- Guards a 4 mm cable against sharp bending where it leaves the lower corner of a small junction housing, and keeps liquid potting resin in while it sets.
- Datum: the cable's axis at the housing's underside, z up into the housing.
- The corner is notched: roof at z = 3.5, 9.7 mm wide, inner wall 4.25 mm from the axis. It is open below and toward the housing's side, whose skin is 5 mm from the axis. The notch's two upright corners are rounded to 1 mm, and the housing's lower edge on either side of it to 3.5 mm.
- Roof: 2 mm thick, with a 6 mm hole on the axis.
- Inside, the housing's side wall is 3 mm from the axis.
- The cable hangs in a loop and swings as the wearer walks.
- Showers and sweat.
- 2,400 a year.

A cable that swings breaks where it enters something stiff, so the relief is soft TPE that gets thinner away from the housing. Its cone runs 9 mm down the cable, from 6.6 to 5.2 mm across.

To dam the resin it must be tight on both sides. The bore is 3.8 mm on a 4 mm cable and the neck 6.3 mm in a 6 mm hole, so 1.25 mm of wall is squeezed into 1.0 mm, by 20%. A barb 7 mm across snaps in behind the roof. It is cut flat 2.9 mm from the axis, because the side wall stands at 3 mm.

A block 9.6 mm wide fills the notch up to its roof. It completes the housing's outline, with a 3 mm round at the outer corner, and stops the relief from turning with the cable.

The part in build123d (millimetres):

```python
"""Lead relief."""

from build123d import *

LEAD_D = 4
GRIP, NECK_OVER = 0.2, 0.3  # the bore is under the cable and the neck over the hole: 20% of squeeze
SPLIT_W = 27
SPLIT_WALL = 2
SPLIT_LEAD_Y = 8.5
SPLIT_NOTCH = 3.5
RELIEF_HOLE = 6
RELIEF_L = 9
CUT = Mode.SUBTRACT
KEEP = Mode.INTERSECT


def outline(points, plane=Plane.XY):
    """A sketch through corners (u, v) or (u, v, radius)."""
    area = sum(a[0] * b[1] - a[1] * b[0] for a, b in zip(points, points[1:] + points[:1]))
    with BuildSketch(plane) as sketch:
        Polygon(*[p[:2] for p in (points if area > 0 else points[::-1])], align=None)
        for u, v, radius in (p for p in points if len(p) > 2):
            fillet(sketch.vertices().sort_by_distance((u, v, 0))[0], radius)
    return sketch.sketch


def pad(plane, width, height, corner, at=(0, 0)):
    with BuildSketch(plane) as sketch:
        with Locations(at):
            RectangleRounded(width, height, corner)
    return sketch.sketch


def turned(profile):
    """A body of revolution about z from corners (radius, z)."""
    with BuildPart() as body:
        revolve(outline(profile, Plane.XZ), Axis.Z)
    return body.part


NOTCH_L, NOTCH_Y = 9.6, SPLIT_LEAD_Y - 4.2


def relief(cable, neck):
    """Cone below z = 0, and above it a neck with a barb behind the wall."""
    bore, hole, r = (cable - GRIP) / 2, RELIEF_HOLE / 2, (RELIEF_HOLE + NECK_OVER) / 2
    return turned([(bore, -RELIEF_L), (cable / 2 + 0.6, -RELIEF_L), (3.3, 0), (r, 0), (r, neck), (hole + 0.5, neck), (hole - 0.2, neck + 1.2),
                   (bore, neck + 1.2)])


with BuildPart() as piece:
    inner, outer = NOTCH_Y - SPLIT_LEAD_Y, SPLIT_W / 2 - SPLIT_LEAD_Y - 0.1
    extrude(outline([(inner, 0.1), (outer, 0.1, 3), (outer, SPLIT_NOTCH), (inner, SPLIT_NOTCH)], Plane.YZ), NOTCH_L / 2, both=True)
    extrude(pad(Plane.XY, NOTCH_L, 14, 1, (0, inner + 7)), SPLIT_NOTCH, mode=KEEP)
    add(relief(LEAD_D, SPLIT_NOTCH + SPLIT_WALL))
    with Locations((0, SPLIT_W / 2 - SPLIT_WALL - SPLIT_LEAD_Y - 0.1, SPLIT_NOTCH + SPLIT_WALL)):  # the barb is flat toward the side wall
        Box(NOTCH_L, RELIEF_HOLE, RELIEF_HOLE, align=(Align.CENTER, Align.MIN, Align.MIN), mode=CUT)
    Hole((LEAD_D - GRIP) / 2)

result = piece.part
```
